This plate carries a thermocycler inside a deck caddy and hangs from four posts. x runs forward, y right as seen from the front, z up from the seat surface.
- Plinth: 222 x 129 mm, rear at x = -101, left side at y = -65. The thermocycler weighs 82 N; sag 0.5 mm at most, proof 300 N.
- Posts, 8 mm round, end at z = 3.5: (121, -108), (121, 93), (-120.5, -93), (-120.5, 86). M3 cap screws enter from below.
- Two clamping jaws slide in slots 60 mm wide and 14.5 mm deep, from (125, 0) and (11, 90). Their M4 screws, at z = -6, pull 580 N on a fixed thread behind each slot, with 11 mm free beyond for stop nuts.
- Foot, M3: x = 116.5 and -97.5, y = ±75.5.
- Cable bracket, M4: x = -111.5 and -95.5, y = -92.
- Duct, M3 into the rear face x = -116: y = ±72, z = 1.

Wiped with ethanol. 600 a year.

Sag sets the thickness. At 4 mm, a 241.5 mm span under 82 N sags 0.22 mm lengthwise and about 0.1 mm across; at 3 mm the sum passes 0.7 mm.

I mill it from 15 mm 6061-T6 plate and anodise it. One piece then holds the seat, the stops and the threads in one relation. The rear stop, four ribs and two front lips stand 3.5 mm high, level with the post pads. They leave the plinth 1 mm of play each way, with a 1.5 mm lead-in.

Behind each jaw slot a lug 6 mm thick hangs under the plate, which gives the M4 screw 1.5 diameters of thread. A window behind it clears the stop nuts.

The posts stand on ears 8 mm wide, counterbored from below so that the cap heads lie flush. That leaves a 1 mm wall around each head. The rear wall is 6 mm thick, two diameters for the duct's M3 screws, and small scoops behind it let the tap run out.

The model, in build123d:

```python
"""Base plate. z = 0 is its underside; the seat surface, the brief's z = 0, is at z = 4 here."""

from build123d import *

BASE_T = 4
RIB_H = 3.5
M3 = 3
M4 = 4
M3_CLOSE, CAP_BORE_D, CAP_BORE_DEPTH = 3.2, 6, 3.2
POST_D = 8
BASE_FRONT, BASE_REAR, BASE_LEFT, BASE_RIGHT = 125, -116, -97, 90
FRONT_POSTS = [(BASE_FRONT - POST_D / 2, y) for y in (-108, 93)]
REAR_POSTS = [(-120.5, y) for y in (BASE_LEFT + POST_D / 2, BASE_RIGHT - POST_D / 2)]
POSTS = FRONT_POSTS + REAR_POSTS
SMALL_R = 1.5
EAR_R, CUT_R, WALL_R = 2.5, 3, 2.1
RIB_L, RIB_W, LEAD_IN, LIP_L, LIP_Y = 35, 3, 1.5, 18, 47
WALL_T, WALL_W, STOP_T, STOP_W = 6, 161, 15, 115
SEAT_REAR, SEAT_FRONT, SEAT_W = BASE_REAR + STOP_T, BASE_FRONT - RIB_W, 130  # between stop, lips and ribs
RIBS = [(x, s * (SEAT_W + RIB_W) / 2) for x in (-76.5, 95.5) for s in (-1, 1)]
FLANGE_Y, FLANGE_SCREW_Z, SCOOP_L, SCOOP_W, SCOOP_DEPTH = 72, BASE_T + 1, 10, 4.2, 1
CUT_DEPTH, CUT_W, WINDOW_L, WINDOW_W = 14.5, 60, 11, 16
LUG_T, LUG_W, LUG_H = 6, 24, 6  # threaded lugs under the plate
ANCHORS = [Location((BASE_FRONT, 0, 0)), Location((11, BASE_RIGHT, 0), (0, 0, 90))]  # flush with the base's edges
AXIS_Z = -2
FOOT_X = 9.5
FOOT_HOLES = [(sx * 107, sy * 75.5) for sx in (-1, 1) for sy in (-1, 1)]
BRACKET_X = -103.5
BRACKET_Y = -92
BRACKET_PITCH = 16
BRACKET_HOLES = [(BRACKET_X + s * BRACKET_PITCH / 2, BRACKET_Y) for s in (-1, 1)]
LOW = (Align.CENTER, Align.CENTER, Align.MIN)
BACK = (Align.MAX, Align.CENTER)
AHEAD = (Align.MIN, Align.CENTER)


def base_outline():
    with BuildSketch() as plan:
        with Locations((BASE_REAR, BASE_LEFT)):
            Rectangle(BASE_FRONT - BASE_REAR, BASE_RIGHT - BASE_LEFT, align=Align.MIN)
        ears = [((x, 0), (x, y)) for x, y in FRONT_POSTS] + [((0, y), (x, y)) for x, y in REAR_POSTS]
        for root, post in ears:
            SlotCenterPoint((Vector(root) + Vector(post)) / 2, post, POST_D)
        fillet([v for v in plan.vertices() if abs(v.X - BASE_REAR) < 0.01 or (v.Y in (BASE_LEFT, BASE_RIGHT) and v.X > 0)], EAR_R)
        with Locations(*ANCHORS):
            RectangleRounded(2 * CUT_DEPTH, CUT_W, CUT_R, mode=Mode.SUBTRACT)
            with Locations((-CUT_DEPTH - LUG_T, 0)):
                RectangleRounded(WINDOW_L, WINDOW_W, WALL_R, align=BACK, mode=Mode.SUBTRACT)
    return plan.sketch


def base_ribs():
    with BuildSketch() as plan:
        with Locations((BASE_REAR, 0)):
            Rectangle(WALL_T, WALL_W, align=AHEAD)
            Rectangle(STOP_T, STOP_W, align=AHEAD)
        fillet(plan.vertices(), WALL_R)
        with Locations(*RIBS):
            Rectangle(RIB_L, RIB_W)
        with Locations((BASE_FRONT, LIP_Y), (BASE_FRONT, -LIP_Y)):
            Rectangle(RIB_W, LIP_L, align=BACK)
    return plan.sketch


def base_seat():
    with BuildSketch() as plan, Locations((SEAT_REAR, 0)):
        Rectangle(SEAT_FRONT - SEAT_REAR, SEAT_W, align=AHEAD)
    return plan.sketch


def base_lugs():
    with BuildSketch() as plan:
        with Locations(*ANCHORS), Locations((-CUT_DEPTH, 0)):
            RectangleRounded(LUG_T, LUG_W, SMALL_R, align=BACK)
    return plan.sketch


def base_scoops():
    with BuildSketch() as plan:
        with Locations(*[(BASE_REAR + WALL_T + SCOOP_W / 2, s * FLANGE_Y) for s in (-1, 1)]):
            SlotOverall(SCOOP_L, SCOOP_W, rotation=90)
    return plan.sketch


outline, ribs, seat, lugs, scoops = base_outline(), base_ribs(), base_seat(), base_lugs(), base_scoops()
with BuildPart() as plate:
    extrude(outline, BASE_T)
    extrude(Pos(Z=BASE_T) * ribs, RIB_H)
    extrude(Pos(Z=BASE_T + RIB_H - LEAD_IN) * seat, LEAD_IN, taper=-45, mode=Mode.SUBTRACT)
    with Locations(*POSTS):
        Cylinder(POST_D / 2, BASE_T + RIB_H, align=LOW)
    extrude(lugs, -LUG_H)
    extrude(Pos(Z=BASE_T) * scoops, -SCOOP_DEPTH, mode=Mode.SUBTRACT)
    with Locations(*[Location((x, y, 0), (180, 0, 0)) for x, y in POSTS]):
        CounterBoreHole(M3_CLOSE / 2, CAP_BORE_D / 2, CAP_BORE_DEPTH)
    with Locations((FOOT_X, 0)), Locations(*FOOT_HOLES):
        Hole(M3 / 2)
    with Locations(*BRACKET_HOLES):
        Hole(M4 / 2)
    with Locations(*ANCHORS), Locations(Location((-CUT_DEPTH, 0, AXIS_Z), (0, 90, 0))):
        Hole(M4 / 2, LUG_T)
    with Locations(*[Location((BASE_REAR, s * FLANGE_Y, FLANGE_SCREW_Z), (0, -90, 0)) for s in (-1, 1)]):
        Hole(M3 / 2, WALL_T)

result = plate.part
```
